Rotor vibration at 370 Hz blurs a drone's video. Five alike dampers are to float the camera plate above the deck.

Interfaces, with z = 0 at the deck's top:

- Deck: 3 mm thick, 5.5 mm hole, chamfered.
- Camera plate: 2 mm thick, underside at z = 6.5, same hole.
- A flat land at least 8.8 mm across surrounds every hole.

Requirements:

- The plate and its fittings weigh 13 g, or 43 g with an action camera, and see up to 4 g.
- Pass less than a fifth of the vibration, and allow about 1 mm of movement.
- Hold both plates with no other parts, and go in by hand.
- 25,000 a year.

To pass under a fifth at 370 Hz with 13 g afloat, the five together may give up to about 11 N/mm. I aim at 5 N/mm, or 1 N/mm each, which leaves a margin. That puts the resonance near 100 Hz. A solid rubber post would be far too stiff, so this is a hollow barrel in silicone of 30 Shore A.

The body is 8.6 mm across with a 0.7 mm wall. Its hollow comes close to both ends, which leaves thin shoulders that flex. At 4 g, the heavier load of 1.7 N sinks the plate about 0.3 mm. The stiffness needs a test.

A neck of 5.8 mm is 0.3 mm tight in each hole, and its groove is 0.3 mm shorter than the plate is thick, so nothing rattles. Flanges of 8.4 mm hold it in. The 4 mm bore lets them fold through the 5.5 mm hole, and lets the part be stripped off its core pin after pressing.

The model, in build123d:

```python
"""Damper. Its body stands on z = 0, with a neck and a flange that pinch each plate."""

from build123d import *

MAIN_T = 3
DAMPER_H = 6.5
PLATFORM_T = 2
GRIP = 0.3  # rubber and soft plastic are this much tight on what they hold
DAMPER_D, DAMPER_HOLE, DAMPER_BORE, DAMPER_WALL = 8.6, 5.5, 4, 0.7
DAMPER_NECK = DAMPER_HOLE + GRIP
FLANGE_D, FLANGE_T, RUBBER_R, SHOULDER_R = 8.4, 1.8, 0.7, 1.1
ROOM_FROM, ROOM_FULL = 0.4, 0.8  # the hollow, from each end, leaves thin shoulders that flex


def outline(corners):
    """A face in the XY plane from its corners (x, y, radius)."""
    with BuildSketch() as sketch:
        with BuildLine():
            FilletPolyline([c[:2] for c in corners], radius=[c[2] for c in corners], close=True)
        make_face()
    return sketch.sketch


low, high = GRIP - MAIN_T, DAMPER_H + PLATFORM_T - GRIP
body, neck, flange, bore = (d / 2 for d in (DAMPER_D, DAMPER_NECK, FLANGE_D, DAMPER_BORE))
room = body - DAMPER_WALL
section = [
    (bore, low - FLANGE_T, 0.3), (flange, low - FLANGE_T, RUBBER_R), (flange, low, 0.4), (neck, low, 0), (neck, 0, 0),
    (body, 0, SHOULDER_R), (body, DAMPER_H, SHOULDER_R), (neck, DAMPER_H, 0), (neck, high, 0), (flange, high, 0.4),
    (flange, high + FLANGE_T, RUBBER_R), (bore, high + FLANGE_T, 0.3),
    (bore, DAMPER_H - ROOM_FROM, 0.4), (room, DAMPER_H - ROOM_FULL, 0.6), (room, ROOM_FULL, 0.6), (bore, ROOM_FROM, 0.4),
]
with BuildPart() as damper:
    with BuildSketch(Plane.XZ):
        add(outline(section))
    revolve(axis=Axis.Z)

result = damper.part
```
